This piece separates the inner rings of a swivel's two bearings and turns with the shaft.

Datum is the top face of the lower inner ring; the upper ring begins at 11 mm. The shaft is 25 mm. The inner rings' faces reach 32 mm diameter. The outer rings and their shields do not turn and lie just above and below. Between the outer rings sits a fixed ring, 11 mm long with a 42 mm bore, which may lie 0.1 mm off centre; the two lengths must match, because they set the preload.

Assembly is blind: this piece lies loose between the bearings until the shaft is pressed in from above. The shaft's 25 mm seat has a 0.4 mm lead-in chamfer, and the piece must be close enough to centre for the shaft to find it. A shaft nut then clamps the stack. Speed is 10 rpm. Sixty a year.

A plain ring would do the clamping, but at 31 mm outside it could slide 5.5 mm sideways in the 42 mm bore and block the shaft. So I add a collar of 40.8 mm, which lets it stray only 0.6 mm. The fixed ring's own play may add 0.1 mm. The shaft's 0.4 mm chamfer and the bore's 0.3 mm chamfer, with 0.1 mm of radial play, catch 0.8 mm.

The collar runs from 2 to 9 mm, so it stays 2 mm away from the standing outer rings. Once the shaft is in, it turns clear of the fixed ring.

The bore is 25.2 mm, an easy slide on the shaft. The 31 mm end faces stay on the inner rings. It is turned from 303 stainless tube and ground to length on one table with the fixed ring, so both measure the same.

CAD program (CadQuery, mm):

```python
"""Inner spacer."""

import cadquery as cq

BEARING_TOP = 65
SWIVEL_BEARING = (25, 47, 12)  # 7005, a matched pair back to back: between equal spacers the nut gives it the maker's preload
LIP_D = 42
LOWER_BEARING_Z = 30
UPPER_BEARING_Z = BEARING_TOP - SWIVEL_BEARING[2]
SPACER_Z = LOWER_BEARING_Z + SWIVEL_BEARING[2]
SPACER_L, SHOULDER_D, SLEEVE_EDGE = UPPER_BEARING_Z - SPACER_Z, 31, 0.3
SPACER_COLLAR = (LIP_D - 1.2, 2)  # keeps the inner spacer within the shaft's lead-in until the shaft comes, then runs clear of the outer one: diameter, distance from each bearing


def sleeve(inside, outside, length):
    return (
        cq.Workplane("XY")
        .circle(outside / 2)
        .circle(inside / 2)
        .extrude(length)
        .edges("%CIRCLE")
        .chamfer(SLEEVE_EDGE)
    )


INNER_SPACER = (SWIVEL_BEARING[0] + 0.2, SHOULDER_D, SPACER_L)

collar, clear = SPACER_COLLAR
result = sleeve(*INNER_SPACER).union(
    sleeve(SHOULDER_D - 2, collar, SPACER_L - 2 * clear).translate((0, 0, clear))
)
```
